- Closes the back of a robot's head. It comes off first when someone needs to reach the wiring inside.
- All sizes are from the nod axis, to the rear and up.
- Face cover: its edge is 15 mm to the rear, about 142 mm wide, with the crown 167 mm up. The surfaces should run on smoothly.
- Head frame: a flange whose rear face is 52 mm to the rear, with two M3 threads 30 mm apart, 46 mm up; 4.8 mm thick.
- A hump on the robot's back begins 103 mm to the rear and tops out 45 mm below the axis.
- The head tilts back by 20°.
- Ear panels are bonded to its sides. They reach up to 26 mm forward over the face, and aren't bonded to it.
- 40 a year, indoors, no load but knocks.

It should come off with one tool and go back in line with the face. Two M3 screws from behind hold it. Each sits in a 10.5 mm boss that stands on the frame's flange, with a 6.5 mm well for the head. The boss has a 2.5 mm floor, so an M3 × 6 screw engages 3.5 mm of the frame's thread. The 3.4 mm holes leave 0.2 mm of play each way, which by itself would let the crown swing 1.6 mm to either side. So the edge is set flush with the face by hand before the screws are tightened.

The shell is 2.2 mm thick, printed in resin and painted. It continues the face's surface across a 0.3 mm gap, which hides small errors of print and paint.

The lower edge slopes up to the rear at about 33°. At the back of the head it is some 33 mm above the axis. Tilted back by 20°, that edge comes down to about the axis's height, still some 45 mm above the hump.

The model, in CadQuery:

```python
"""Skull. The nod axis is at y = -7, z = 610; y points to the rear and z up."""

import math
import cadquery as cq

WALL = 2.2  # printed shells
BOSS_FLOOR = 2.5
SEAM = 0.3  # between two shells
HEAD_ROWS = [(550, 38, -86, 40, 2, 2.3), (582, 51, -98, 58, 1.9, 2.3), (622, 62, -101, 72, 1.9, 2.3), (662, 69, -101, 83, 2.1, 2.3), (696, 71, -98, 86, 2.4, 2.3), (777, 70, -95, 85, 2.5, 2.3)]
HEAD_TOP = 72
JAW_CUT = [(-70, 565), (10, 598), (120, 670), (120, 500), (-70, 500)]
CLEAR = 3.4  # ISO 273, medium
SINK = 6
HEAD_SPLIT = 8
HEAD_FRAME_Y = 45
HEAD_SCREW_X = 15
SKULL_SCREW_Z = 656


def cross_section(z, half, front, back, full_front, full_back):
    """A superellipse at height z, as a front and a rear spline."""
    middle, edges = (front + back) / 2, []
    for reach, power in ((back - middle, full_back), (front - middle, full_front)):
        fine = [(half * math.copysign(abs(math.cos(t)) ** (2 / power), math.cos(t)), middle + reach * (abs(math.sin(t)) ** (2 / power) if 0 < k < 240 else 0), z)
                for k, t in ((k, k * math.pi / 240) for k in range(241))]
        run = [0]
        for p, q in zip(fine, fine[1:]):
            run.append(run[-1] + math.dist(p, q))
        points, i = [fine[0]], 0
        for k in range(1, 12):
            s = run[-1] * k / 12
            while run[i + 1] <= s:
                i += 1
            t = (s - run[i]) / (run[i + 1] - run[i])
            points.append(tuple(p + (q - p) * t for p, q in zip(fine[i], fine[i + 1])))
        points.append(fine[-1])
        ways = [cq.Vector(0, math.copysign(run[-1] / 12, way * reach), 0) for way in (1, -1)]
        edges.append(cq.Edge.makeSpline([cq.Vector(*p) for p in points], tangents=ways, parameters=list(range(13)), scale=False))
    return cq.Wire.assembleEdges(edges)


def dome(row, depth):
    """Rows that close the top over depth."""
    z, half, front, back, *full = row
    middle = (front + back) / 2
    return [(z - depth * (1 - math.sqrt(1 - f * f)), half * f, middle + (front - middle) * f, middle + (back - middle) * f, *full)
            for f in (1, 0.99, 0.97, 0.93, 0.87, 0.8, 0.7, 0.6, 0.5, 0.4, 0.3, 0.2, 0.12)]


def evenly(rows, pace):
    """Rows at steps that are even for pace, on curves through the given ones that never overshoot them."""
    steps = [math.hypot(b[0] - a[0], max(abs(v - u) for u, v in zip(a[1:4], b[1:4]))) for a, b in zip(pace, pace[1:])]
    rates = [[(v - u) / h for u, v in zip(a, b)] for a, b, h in zip(rows, rows[1:], steps)]
    slopes = [rates[0], *([2 * p * q / (p + q) if p * q > 0 else 0 for p, q in zip(a, b)] for a, b in zip(rates, rates[1:])), rates[-1]]
    out, count = [], min(max(round(sum(steps) / 18), 7), 32)
    for i in range(count):
        s, k = i * sum(steps) / (count - 1), 0
        while k < len(steps) - 1 and s > steps[k]:
            s, k = s - steps[k], k + 1
        t, h = s / steps[k], steps[k]
        out.append([(1 + 2 * t) * (1 - t) ** 2 * a + t * (1 - t) ** 2 * h * p + t * t * (3 - 2 * t) * b + t * t * (t - 1) * h * q
                    for a, b, p, q in zip(rows[k], rows[k + 1], slopes[k], slopes[k + 1])])
    return out


def head_skin(inset=0.0):
    """An egg through HEAD_ROWS. inset moves its surface inward."""
    def slope(k, i):
        a, b = HEAD_ROWS[max(k - 1, 0)], HEAD_ROWS[min(k + 1, len(HEAD_ROWS) - 1)]
        return math.hypot(1, (b[i] - a[i]) / (b[0] - a[0]))

    def laid(by):
        bottom, *others, top = [(r[0], r[1] - by * slope(k, 1), r[2] + by * slope(k, 2), r[3] - by * slope(k, 3), *r[4:]) for k, r in enumerate(HEAD_ROWS)]
        bottom = (bottom[0] - 0.2 * (by > 0), *bottom[1:])
        top = (top[0] - by, *top[1:])
        return [bottom, *others, *dome(top, HEAD_TOP - by)]

    return cq.Solid.makeLoft([cross_section(*row) for row in evenly(laid(inset), laid(0))])


def rods(y, d, length=90):
    """Rods to the rear from y, on the axes of the two skull screws."""
    return (
        cq.Workplane("XZ", origin=(0, y, 0))
        .pushPoints([(HEAD_SCREW_X, SKULL_SCREW_Z), (-HEAD_SCREW_X, SKULL_SCREW_Z)])
        .circle(d / 2)
        .extrude(-length)
    )


jaw = cq.Workplane("YZ").polyline(JAW_CUT).close().extrude(100, both=True)
rear = cq.Workplane("XY").box(800, 200, 300, centered=(True, False, False)).translate((0, HEAD_SPLIT + SEAM, 500))

skull = cq.Workplane(obj=head_skin()).cut(head_skin(WALL)).cut(jaw).intersect(rear, clean=False)

# Screw bosses that rise from the frame up to the wall, with a well for the head
bosses = rods(HEAD_FRAME_Y, SINK + 4.5).intersect(cq.Workplane(obj=head_skin(WALL / 2)), clean=False)
skull = (
    skull.union(bosses, clean=False)
    .cut(rods(HEAD_FRAME_Y, CLEAR), clean=False)
    .cut(rods(HEAD_FRAME_Y + BOSS_FLOOR, SINK + 0.5), clean=False)
)

result = skull
```
